This front closes a live drive, 40 mm wide and from y 5 to 172, and frames its sockets (x from the left, y up, depth from the face): a D-sub at (12.9, 114.3), flange 2 deep, posts 47.04 apart; a 12.4 x 7.6 socket at (15.9, 77.2); a 9 x 60 power shroud at (14.2, 39.3), stepped out 1.3 x 27 on the left and twice 1.8 x 3.6 on the right; and a 2.8 lamp at (7, 57.5). A board 9.5 deep, on screws at (13, 144.8) and (27, 144.8), carries a 28 x 9 x 6 display at (20, 161.8) and four 2.5 mm keys, 7 high, pitched 7 at y 152. A 2 mm thick flap with 2 mm side arms, recessed 0.4 inside for a detent 2.2 from the pin's axis, covers them, turns 120 degrees on a 2 mm pin, knurled but for its ends, at y 169, 9 deep, and must stay at both ends; M3 bosses face right at x 35.2 (y 40 and 110, 9 deep) and x 35.9 (y 165.5, 21 deep). All in mm; 30,000 a year.

So many openings and hinge details in one piece call for moulding, and live parts behind it call for a flame-retardant grade: PC-ABS V0, about 2 mm thick.

The openings follow their sockets, but for that of the 12.4 x 7.6 socket: it is 22 mm wide across its middle, and leaves 4.8 x 5.5 mm open at each side, which keeps out a finger but not a wire. The one for the power shroud copies its stepped rim at 0.3 mm, so no slot stays open to live parts there. The D-sub's posts pass through freely, so a plug's screws pull on the socket and not on the plastic.

Round the display the front is set back 3 mm as a box, and the flap closes flush over it. The keys then stand 0.5 mm out of the box, behind the shut flap. The box overlaps the plate by only 1.4 mm, so two gussets tie them together.

The pin is pressed into 1.98 mm holes, where its knurl grips; 0.02 mm alone could be lost in the moulding's tolerance. A nub 0.75 mm high on each side of the box holds the flap at both ends, and a block stops it at 120 degrees. Three ears reach back to the M3 bosses.

The part in build123d (millimetres):

```python
"""Fascia. As seen from the front: x across the drive, y up, z = 0 its face."""

from math import radians, tan
from build123d import *

M3_CLEAR = 3.4
PCB = 1.6
WIDTH = 40
BOTTOM = 5
TOP = 172
CASE_T = 2.2
FASCIA_T = 2
DRAFT = 0.5
SINK_Y = 30.3
SINK_T = 2.4
SPACER_L = 16
POWER_Y = 24.2  # the power board's back
CONTROL_Y = POWER_Y - 2 * PCB - SPACER_L
NOOK_Z = 141.2
HEADER_Y = 14.2
HEADER_Z = 39.3
SHROUD = (9, 60)
SHROUD_R = 1.2
SHROUD_PLAY = 0.3
SHROUD_BAY, SHROUD_KEY, SHROUD_KEY_Z = (27, 1.3), (3.6, 1.8), 21.2  # length and depth of the bay for the plug's latch, and of the two channels for its keys
CHARGE_AT = (7, 57.5)
CHARGE_D = 3
FEEDBACK_Y = 15.9
FEEDBACK_Z = 77.2
FEEDBACK_OPENING = (16.5, 10.5)
FEEDBACK_EARS = (22, 5.5)
DSUB_Z, DSUB_POSTS, DSUB_SHELL, DSUB_RISE = 114.3, 47.04, (7.9, 38.4, 6), 6.3  # D-sub, shell size B
DSUB_CUT_OUT = 1.75
DSUB_Y = CONTROL_Y + PCB + DSUB_RISE
STRIP_Y, STRIP_H, FLAP_Z, HEAD_FRONT, HEAD_BACK, HEAD_SIDE, HEAD_WALL = 30, 0.8, 143.3, -3, -14.7, 2.4, 1.8
PIVOT_X = -9
PIVOT_Z = 169
FLAP_OPEN = 120
PLATE_TOP = FLAP_Z - 0.4
PIVOT_HOLE = 1.98
GUSSET_L = 14
GUSSET_H = 9
KEY_DISH = (6, 0.7)
DETENT_R = 2.2
DETENT_H = 0.75
HEAD_SCREW, HEAD_EAR_Y, HEAD_EAR_T = (-21, 165.5), 35.93, 1.5  # an ear that holds the head to the heat sink
STOP_L, STOP_H = 6, 2.4  # a block beside that ear stops the flap's right arm
EARS, EAR_X, EAR_W, EAR_T, EAR_BOSS = (40, 110), -9, 10, 2.3, 2.5  # their bosses are on the heat sink's outside, away from the live pins
EAR_Y = SINK_Y + SINK_T + EAR_BOSS
DISPLAY_X = -9.5
DISPLAY = (28, 9, 6)
DISPLAY_Z = 161.8
KEYS, KEY_PITCH, KEY_Z, DISPLAY_SCREW_Z = 4, 7, 152, 144.8
KEY_YS = [WIDTH / 2 + (k - (KEYS - 1) / 2) * KEY_PITCH for k in range(KEYS)]
DISPLAY_SCREWS = [(WIDTH / 2 + side * KEY_PITCH, DISPLAY_SCREW_Z) for side in (-1, 1)]
LOW, HIGH = (Align.CENTER, Align.CENTER, Align.MIN), (Align.CENTER, Align.CENTER, Align.MAX)


def slope(angle):
    return tan(radians(angle))


def outline(points, plane=Plane.XY):
    """A face through points (x, y); a third number rounds that corner."""
    twice_area = sum(a[0] * b[1] - a[1] * b[0] for a, b in zip(points, [*points[1:], points[0]]))
    with BuildSketch(plane) as sketch:
        Polygon(*[p[:2] for p in (points if twice_area > 0 else points[::-1])], align=None)
        for x, y, radius in (p for p in points if len(p) > 2):
            fillet(sketch.vertices().sort_by_distance((x, y, 0))[0], radius)
    return sketch.sketch


def oblong(x0, x1, y0, y1, radius=0):
    return [(x, y, radius) if radius else (x, y) for x, y in ((x0, y0), (x1, y0), (x1, y1), (x0, y1))]


def dsub_points(grow=0):
    """The D of the signal socket's shell, across and up."""
    w, h = DSUB_SHELL[0] / 2 + grow, DSUB_SHELL[1] / 2 + grow
    return [(-w, -h - 0.3, 2.4 + grow), (w, 1.1 - h, 2.4 + grow), (w, h - 1.1, 2.4 + grow), (-w, h + 0.3, 2.4 + grow)]


def shroud_points(grow=0):
    """The stepped rim of the power header, across and up: the latch's bay on the left, the keys' channels on the right."""
    w, h, bay, key = (size / 2 + grow for size in (*SHROUD, SHROUD_BAY[0], SHROUD_KEY[0]))
    corner, step = max(SHROUD_R + grow, 0.3), max(SHROUD_R / 2 + grow, 0.2)
    half = [(-w - SHROUD_BAY[1], bay, step), (-w, bay, 0.3), (-w, h, corner), (w, h, corner), (w, SHROUD_KEY_Z + key, 0.3),
            (w + SHROUD_KEY[1], SHROUD_KEY_Z + key, 0.7 * key), (w + SHROUD_KEY[1], SHROUD_KEY_Z - key, 0.7 * key), (w, SHROUD_KEY_Z - key, 0.3)]
    return half + [(x, -y, r) for x, y, r in half[::-1]]


inside, y0, y1 = HEAD_FRONT - HEAD_WALL, HEAD_SIDE, WIDTH - HEAD_SIDE
with BuildPart() as part:
    extrude(outline(oblong(0, WIDTH, BOTTOM, PLATE_TOP)), -FASCIA_T)
    extrude(outline(oblong(STRIP_Y, WIDTH, BOTTOM, PLATE_TOP)), STRIP_H)
    with BuildPart() as head:
        extrude(outline(oblong(y0, y1, NOOK_Z + 0.3, TOP), Plane.XY.offset(HEAD_FRONT)), HEAD_BACK - HEAD_FRONT, taper=DRAFT)
        extrude(outline(oblong(y0 + HEAD_WALL, y1 - HEAD_WALL, 0, TOP - HEAD_WALL), Plane.XY.offset(inside)), HEAD_BACK, taper=-DRAFT, mode=Mode.SUBTRACT)
        extrude(outline(oblong(y0, y1, NOOK_Z + 0.3, PLATE_TOP), Plane.XY.offset(HEAD_FRONT)), -FASCIA_T - HEAD_FRONT)
        with Locations((WIDTH / 2, FLAP_Z + 3.2, HEAD_FRONT)):  # the shut flap lies on this pad
            Box(8, 1.6, -FASCIA_T - HEAD_FRONT, align=LOW)
    for y in (y0 + 0.15, y1 - HEAD_WALL + 0.15):  # two gussets tie the head to the plate
        gusset = [(PLATE_TOP, -FASCIA_T), (PLATE_TOP, -FASCIA_T - GUSSET_H), (NOOK_Z, -FASCIA_T - GUSSET_H), (NOOK_Z - GUSSET_L, -FASCIA_T)]
        with BuildPart():
            extrude(outline(oblong(y, y + HEAD_WALL - 0.2, NOOK_Z - GUSSET_L - 1, PLATE_TOP), Plane.XY.offset(-FASCIA_T)), -GUSSET_H, taper=DRAFT)
            extrude(outline(gusset, Plane.YZ), WIDTH, mode=Mode.INTERSECT)
    with Locations(*[(y, z, inside) for y, z in DISPLAY_SCREWS]):
        Cone(2.1, 2.2, inside - DISPLAY_X, align=HIGH)
    with Locations(*[(y, z, DISPLAY_X) for y, z in DISPLAY_SCREWS]):
        Cone(0.9, 0.84, 5.4, align=LOW, mode=Mode.SUBTRACT)
    extrude(outline(oblong(CASE_T + 0.15, CASE_T + 1.45, BOTTOM + 5, NOOK_Z - 3), Plane.XY.offset(-FASCIA_T)), -2.8)  # a lip inside the case
    for z in EARS:
        ear = oblong(EAR_Y - 0.04, EAR_Y + EAR_T + 0.06, z - EAR_W / 2, z + EAR_W / 2)
        extrude(outline(ear, Plane.XY.offset(-FASCIA_T)), EAR_X - EAR_W / 2 + FASCIA_T, taper=DRAFT)
        with Locations(Pos(EAR_Y, z, EAR_X) * Rot(Y=90)):
            Cylinder(M3_CLEAR / 2, WIDTH / 4, mode=Mode.SUBTRACT)
    x, z = HEAD_SCREW
    ear = oblong(HEAD_EAR_Y - 0.06, HEAD_EAR_Y + HEAD_EAR_T + 0.06, z - EAR_W / 2, TOP - 0.2)
    extrude(outline(ear, Plane.XY.offset(HEAD_BACK + 1)), x - EAR_W / 2 - HEAD_BACK - 1, taper=DRAFT)
    with Locations(Pos(HEAD_EAR_Y, z, x) * Rot(Y=90)):
        Cylinder(M3_CLEAR / 2, 4 * HEAD_EAR_T, mode=Mode.SUBTRACT)
    stop = PIVOT_X - (TOP - PIVOT_Z) * slope(FLAP_OPEN / 2)
    extrude(outline(oblong(TOP - STOP_H, TOP, stop - STOP_L, stop), Plane.YZ.offset(y1 - 0.5)), HEAD_SIDE + 0.5, taper=DRAFT)
    with Locations(*[(y, KEY_Z, HEAD_FRONT) for y in KEY_YS]):
        Cone(1.5, KEY_DISH[0] / 2, KEY_DISH[1], align=HIGH, mode=Mode.SUBTRACT)
    with Locations(*[Pos(y, PIVOT_Z, PIVOT_X) * Rot(Y=90) for y in (y0, y1)]):
        Cylinder(PIVOT_HOLE / 2, 2 * HEAD_WALL + 0.2, mode=Mode.SUBTRACT)
    with Locations(*[Pos(y + way * DETENT_H, PIVOT_Z, PIVOT_X + DETENT_R) * Rot(Y=90 * way) for y, way in ((y0, -1), (y1, 1))]):
        Cone(DETENT_H + 0.3, 0.2, DETENT_H + 0.1, align=HIGH)
    with BuildSketch():
        with Locations((DSUB_Y, DSUB_Z)):
            add(outline(dsub_points(DSUB_CUT_OUT)))
            with Locations((0, -DSUB_POSTS / 2), (0, DSUB_POSTS / 2)):
                Circle(4.2)
            Rectangle(7.4, DSUB_POSTS)
        with Locations((FEEDBACK_Y, FEEDBACK_Z)):
            RectangleRounded(*FEEDBACK_OPENING, 0.6)
            RectangleRounded(*FEEDBACK_EARS, 0.6)
        with Locations((HEADER_Y, HEADER_Z)):
            add(outline(shroud_points(SHROUD_PLAY)))
        with Locations(CHARGE_AT):
            Circle(CHARGE_D / 2)
    extrude(amount=-FASCIA_T, mode=Mode.SUBTRACT)
    with BuildSketch():
        with Locations((WIDTH / 2, DISPLAY_Z)):
            Rectangle(DISPLAY[0] + 0.6, DISPLAY[1] + 0.6)
        with Locations(*[(y, KEY_Z) for y in KEY_YS]):
            Circle(1.6)
    extrude(amount=inside, mode=Mode.SUBTRACT)

result = part.part
```
